Outer segment for three fingers of a robot hand. A link curls it as the finger closes.

Datum: the middle joint's axis; x toward the back of the hand, z toward the knuckle, y along the axis.
- Inner segment: a channel 14 mm wide with an 8 mm slot, rounded to 6.5 mm radius about the joint. A 2 mm steel pin crosses it there, fixed at both ends.
- Curling link: 1.5 mm thick, in the middle of the slot, held by a 2 mm pin, 6 mm long, at x = 4, z = 4. With the finger straight, its other end turns on the hand at x = -4.5, z = 48.5. The knuckle, at x = 0, z = 45, bends by up to 85°.
- Length below the joint: 50 to 60 mm, to meet the thumb.
- Neighbouring fingers stand 19 mm apart.
- Force at the tip: up to 5 N.
- It should look and feel like a finger.
- Number a year: 300.

A finger's shape is curved all over, and the forces are small, so I print the segment in resin. Painted, it needs no further work except the pin holes.

It ends 54 mm below the joint and bends about 6 mm toward the palm, so that the tip meets an object first. The body is 15 mm wide, which leaves 4 mm to the next finger.

A tongue 7.6 mm thick enters the 8 mm slot, with 0.2 mm of play on each side. It turns on the steel pin in a 2.2 mm hole. A 1.9 mm slit splits it for the link.

The link pushes on its pin, along a line about 4.7 mm from the joint with the finger straight and 3.5 mm with it closed. So 5 N at the tip gives up to 5 × 54 / 3.5 = 77 N. The link's pin rests on 2 × 2.05 mm of resin: 77 / (2 × 4.1) = 9.4 MPa, which resin carries. That pin is bonded in, because a press fit could crack the thin cheeks.

The model, in build123d:

```python
"""Long fingertip."""

import math
from bisect import bisect
from itertools import accumulate
from build123d import *

Y = Vector(0, 1, 0)
UP = (Align.CENTER, Align.CENTER, Align.MIN)
FAR = 400  # a cut that runs right through
BOND = 0.04
FINGER_SLOT = 8
FINGER_R = 6.5
LONG_TIP = 54
PIN_D = 2
LINK_END = (4, 4)
LINK_T = 1.5


def polygon(plane, points, radius=0):
    with BuildSketch(plane) as sketch:
        with BuildLine():
            Polyline(*points, close=True)
        make_face()
        if radius:
            fillet(sketch.vertices(), radius)
    return sketch.sketch


def slab(plane, points, start, end, radius=0, mode=Mode.ADD):
    extrude(polygon(plane.offset(start), points, radius), end - start, dir=plane.z_dir, mode=mode)


def oblong(xs, ys):
    return [(xs[0], ys[0]), (xs[1], ys[0]), (xs[1], ys[1]), (xs[0], ys[1])]


def both(half):
    return -half, half


def block(xs, ys, zs, radius=0, mode=Mode.ADD):
    slab(Plane.XY, oblong(xs, ys), *zs, radius, mode)


def rounds(plane, points, d, start, end, mode=Mode.ADD):
    """Cylinders along the plane's normal."""
    with Locations(*[plane.location * Pos(x, y, min(start, end)) for x, y in points]):
        Cylinder(d / 2, abs(end - start), align=UP, mode=mode)


def holes(plane, points, d, start=-FAR, end=FAR):
    rounds(plane, points, d, start, end, Mode.SUBTRACT)


CENTRE = [(0, 0)]


def half_outline(row, way, count, folds=0):
    """Points at even steps on the half of a section toward +y (way 1) or -y (way -1), a full ellipse. Folds, unused here, would make it wavy."""
    z, x0, x1, y0, y1, n = row
    turns = [k * math.pi / 200 for k in range(201)]
    fine = [(way * (x1 - x0) / 2 * math.copysign(abs(math.cos(t)) ** (2 / n), math.cos(t)), way * (y1 - y0) / 2 * round(math.sin(t), 9) ** (2 / n)) for t in turns]
    run, points = [0, *accumulate(map(math.dist, fine, fine[1:]))], []
    for k in range(count + 1):
        i = min(bisect(run, run[-1] * k / count) - 1, 199)
        point = Vector(fine[i]) + (Vector(fine[i + 1]) - Vector(fine[i])) * ((run[-1] * k / count - run[i]) / (run[i + 1] - run[i]))
        t = math.pi * k / count
        wave = folds * math.sin(t) * (math.sin(9 * t + way * z / 95) + 0.7 * math.sin(14 * t - z / 48) * math.sin(z / 130))
        points.append(Vector((x0 + x1) / 2, (y0 + y1) / 2, z) + point + point.normalized() * wave)
    return points, run[-1] / count


def outline(row, count=12):
    edges = []
    for way in (1, -1):
        points, step = half_outline(row, way, count)
        edges.append(Edge.make_spline(points, [Y * (s * way * step) for s in (1, -1)], parameters=list(range(count + 1)), scale=False))
    return Wire(edges)


def even(rows, count):
    """Rows at even steps, on curves through the given ones that never overshoot them."""
    steps = [math.hypot(b[0] - a[0], max(abs(v - u) for u, v in zip(a[1:5], b[1:5]))) for a, b in zip(rows, rows[1:])]
    rates = [[(v - u) / h for u, v in zip(a, b)] for a, b, h in zip(rows, rows[1:], steps)]
    slopes = [rates[0], *([2 * p * q / (p + q) if p * q > 0 else 0 for p, q in zip(a, b)] for a, b in zip(rates, rates[1:])), rates[-1]]
    starts = [0, *accumulate(steps)]
    for i in range(count):
        s = i * starts[-1] / (count - 1)
        k = min(bisect(starts, s) - 1, len(steps) - 1)
        t, h = (s - starts[k]) / steps[k], steps[k]
        yield [(1 + 2 * t) * (1 - t) ** 2 * a + t * (1 - t) ** 2 * h * p + t * t * (3 - 2 * t) * b + t * t * (t - 1) * h * q
               for a, b, p, q in zip(rows[k], rows[k + 1], slopes[k], slopes[k + 1])]


def sections(rows, zero, wall, ends, count=22):
    """Even rows with the height zero at z = 0. With a wall: those of the room inside, its ends moved along z."""
    rows = list(even(rows, count))
    inner = []
    for k, row in enumerate(rows):
        before, after = rows[max(k - 1, 0)], rows[min(k + 1, len(rows) - 1)]
        slopes = [(after[i] - before[i]) / (after[0] - before[0]) * (-1) ** i for i in range(1, 5)]
        rise = wall * math.sin(math.atan(min(slopes, key=abs))) * (0 < k < len(rows) - 1)
        sides = [row[i] - (-1) ** i * min(wall * math.hypot(1, s) - rise * s, 2 * wall, key=abs) for i, s in zip(range(1, 5), slopes)]
        inner.append([row[0] + rise - zero, *sides, row[5]])
    inner[0][0] += ends[0]
    inner[-1][0] += ends[1]
    return inner


def sculpt(rows, zero, wall=0, ends=(0, 0), **count):
    """A smooth solid through the rows."""
    return Solid.make_loft([outline(row) for row in sections(rows, zero, wall, ends, **count)])


length = LONG_TIP

curl = length / 9
rows = [(-length, -curl - 1.5, 1.5 - curl, -1.5, 1.5, 2), (2 - length, -curl - 4, 4 - curl, -4.5, 4.5, 2), (7 - length, -curl - 5, 7 - curl, -6.5, 6.5, 2.2),
        (-length / 2, -7.5, 8, -7.5, 7.5, 2.6), (-FINGER_R - 0.5, -7, 7.5, -7.5, 7.5, 3)]
with BuildPart() as tip:
    add(sculpt(rows, 0))
    slab(Plane.XZ, [(-4, 2), (6.4, 7.4), (5.5, -12), (-4, -12)], *both(FINGER_SLOT / 2 - 0.2), 2)
    block((-FAR, FAR), both(LINK_T / 2 + 0.2), (0.2 - FINGER_R, FAR), mode=Mode.SUBTRACT)
    holes(Plane.XZ, CENTRE, PIN_D + 0.2)
    holes(Plane.XZ, [LINK_END], PIN_D + BOND)

result = tip.part
```
